Design the wheel that turns a gripper's wrist. Heights count upward from the top face of the upper wrist bearing. You may rest on its inner ring, 17 to 19.9 mm in diameter, but must not touch the outer ring, which begins at 20.3 mm.

The shaft is 16.97 mm in diameter and ends at 11.5 mm. Only at its foot is it thicker: the bearing's seat, 17.01 mm in diameter, ends at height 0 and tapers to 16.97 mm over the next 0.5 mm. It has a radial hole of 2.2 mm at a height of 9.3 mm, and the housing has a 2.8 mm access hole in line with it. The driving pinion has 32 teeth of module 0.5 at 20°, from 1 to 7 mm high, and its axis is 20 mm from the shaft's. The pocket is 28 mm in diameter, with a lid at 12 mm. Torque on the shaft is 0.65 N m rated and 1 N m at peak, in both directions, at up to half a turn a second. Light grease, no dirt. One per machine, so 300 a year.

A centre distance of 20 mm with module 0.5 asks for 80 teeth in all, so this wheel has 48. Their tips reach 25 mm, inside the 28 mm pocket. At 12 mm radius, 1 N m puts 83 N on the teeth. With a face of 6 mm and a form factor of 0.4 that is 83/(6 × 0.5 × 0.4) = 69 MPa, which brass carries.

Below the teeth a 1 mm collar of 19.4 mm diameter rests on the inner ring and stays clear of the outer one. A chamfer of 0.3 mm at the foot of the bore clears the shaft's thicker foot, which is down to the bore's 17 mm at a height of 0.125 mm. Above them is a hub 4.5 mm high. It is 22.4 mm in diameter, just under the tooth roots at 22.75, so the hob can run out over it. An M2.5 set screw in the hub seats in the mouth of the shaft's hole, and is tightened through the housing.

The blank is turned and bored to 17 mm, the hub is tapped in a jig, and the teeth are hobbed on that bore so that they run true to it.

The model, in build123d:

```python
"""Wrist gear."""

import math
from build123d import *

X = Vector(1, 0, 0)
Z = Vector(0, 0, 1)
ADD = Mode.ADD
CUT = Mode.SUBTRACT
MODULE = 0.5
TOOTH_PITCH, BACKLASH = math.pi * MODULE, 0.05
WRIST_TEETH = 48
GEAR_Z = (542, 548)
GEAR_HUB_Z = 552.5
SET_SCREW_Z = 550.3


def facing_up(edges, plane=Plane.XY):
    face = Face(Wire(edges))
    return plane * (face if face.normal_at().Z > 0 else -face)


def rounds(points, way, d, length, mode=ADD):
    """A boss of diameter d from each point, along way."""
    add([Solid.make_cylinder(d / 2, length, Plane(origin=Vector(p), z_dir=way)) for p in points], mode=mode)


def holes(points, way, d, depth):
    rounds(points, way, d, depth, CUT)


def lead_ins(points, way, d, size=0.4):
    """A 45 degree chamfer at the mouth of each hole."""
    add([Solid.make_cone(d / 2 + size, d / 2 - 0.1, size + 0.1, Plane(origin=Vector(p), z_dir=way)) for p in points], mode=CUT)


def gear(teeth, start, end):
    """Involute teeth at 20 degrees about z, the first on x."""
    pitch = MODULE * teeth / 2
    base, root, tip = pitch * math.cos(math.radians(20)), pitch - 1.25 * MODULE, pitch + MODULE
    involute = lambda r: math.tan(a := math.acos(min(base / r, 1))) - a
    half = lambda r: (TOOTH_PITCH - BACKLASH) / (4 * pitch) + involute(pitch) - involute(r) + 0.07 / r * (r == root)
    spot = lambda r, k, side: (r * math.cos(t := 2 * math.pi * k / teeth + side * half(r)), r * math.sin(t))
    edges = []
    for k in range(teeth):
        edges += [Edge.make_three_point_arc(spot(root, k, -1), spot(pitch, k, -1), spot(tip, k, -1)),
                  Edge.make_three_point_arc(spot(tip, k, -1), spot(tip, k, 0), spot(tip, k, 1)),
                  Edge.make_three_point_arc(spot(tip, k, 1), spot(pitch, k, 1), spot(root, k, 1)),
                  Edge.make_line(spot(root, k, 1), spot(root, k + 1, -1))]
    extrude(facing_up(edges, Plane.XY.offset(start)), end - start, dir=Z)


WRIST_GEAR_AT = (0, 0, GEAR_Z[0] - 1)

height = GEAR_HUB_Z - WRIST_GEAR_AT[2]
with BuildPart() as wheel:
    gear(WRIST_TEETH, 1, 7)
    rounds([(0, 0, 0)], Z, 19.4, 1)
    rounds([(0, 0, 7)], Z, 22.4, height - 7)
    holes([(0, 0, 0)], Z, 17, height)
    lead_ins([(0, 0, 0)], Z, 17, 0.3)
    holes([(0, 0, SET_SCREW_Z - WRIST_GEAR_AT[2])], -X, 2.5, 12)

result = wheel.part
```
